Inside a comparator gauge, a thumb button has to draw back a sprung anvil. This part links the two. Origin at the pivot; x points away from the gauge's throat, y toward the anvil.

- Pivot: 5.94 mm shoulder, with 3.0 mm between the shelf below and the screw's head.
- Anvil: underside at y 8.1, with a notch 9 mm wide whose floor is at y 13.1. The notch's far face rests at x 1.25 and must move 2.0 mm in +x, against up to 11 N.
- Button: flat end, 3.94 mm across, centred at y -20. It rests at x 11 and moves 4.0 mm in -x.
- A part in the gauge may push the anvil 2.5 mm back by itself; the link must not hinder it.
- The window toward the anvil is 4.0 mm high.
- Dry, some oil. 1,500 a year.

Two millimetres from four asks for arms of about 1 to 2. The toe's centre lies 10 mm above the pivot and the heel's 19.5 mm below. The toe swings from x -1 to +1, evenly about the pivot, so it hardly rises in the notch. The heel's contact drifts from 0.5 mm above the button's centre to 0.7 mm below, and stays on its flat end.

Both ends are round, 4.5 and 6 mm across, so they roll and slide on flat faces. The toe's neck is 3 mm wide, which keeps it off the notch's edge. At 11 N and 5 mm from the toe's centre it sees 55 / (2.66 x 3² / 6) = 14 MPa. The toe only pushes, so the anvil can move back without it.

It is laser cut from 2.66 mm C45, which leaves 0.34 mm of play under the screw's head. The 6 mm hole is finished to H8, and the plate is hardened to 50 HRC for its rubbing ends.

The model, in FreeCAD:

```python
"""Lever."""

import math

import FreeCAD as App
import Part
from FreeCAD import Vector

STROKE = 2
PIVOT_D = 6
LEVER_T, HUB_D, NECK_W, TOE_D, HEEL_D = 2.66, 10, 3, 4.5, 6
TOE, HEEL = (-STROKE / 2, 10), (8, -19.5)  # centres of the lever's round ends, from its pivot


def neck(end, width, end_d):
    """The outline of a bar from the hub to one round end and back, counterclockwise."""
    along = Vector(end[0], end[1], 0)
    length = along.Length
    along.normalize()
    side = Vector(-along.y, along.x, 0) * (width / 2)
    root = along * math.sqrt((HUB_D / 2) ** 2 - (width / 2) ** 2)
    tip = along * (length - math.sqrt((end_d / 2) ** 2 - (width / 2) ** 2))
    return [root - side, tip - side, along * (length + end_d / 2), tip + side, root + side]


toe = neck(TOE, NECK_W, TOE_D)
heel = neck(HEEL, HEEL_D - 1, HEEL_D)

outline = Part.Wire([
    Part.LineSegment(toe[0], toe[1]).toShape(),
    Part.Arc(toe[1], toe[2], toe[3]).toShape(),
    Part.LineSegment(toe[3], toe[4]).toShape(),
    Part.Arc(toe[4], Vector(-HUB_D / 2, 0, 0), heel[0]).toShape(),
    Part.LineSegment(heel[0], heel[1]).toShape(),
    Part.Arc(heel[1], heel[2], heel[3]).toShape(),
    Part.LineSegment(heel[3], heel[4]).toShape(),
    Part.Arc(heel[4], Vector(HUB_D / 2, 0, 0), toe[0]).toShape(),
])
lever = Part.Face(outline).extrude(Vector(0, 0, LEVER_T))

corners = [e for e in lever.Edges if abs(e.Vertexes[0].Z - e.Vertexes[-1].Z) > LEVER_T / 2]
lever = lever.makeFillet(1.5, corners)
lever = lever.cut(Part.makeCylinder(PIVOT_D / 2, LEVER_T))

result = lever
Part.show(result)
```
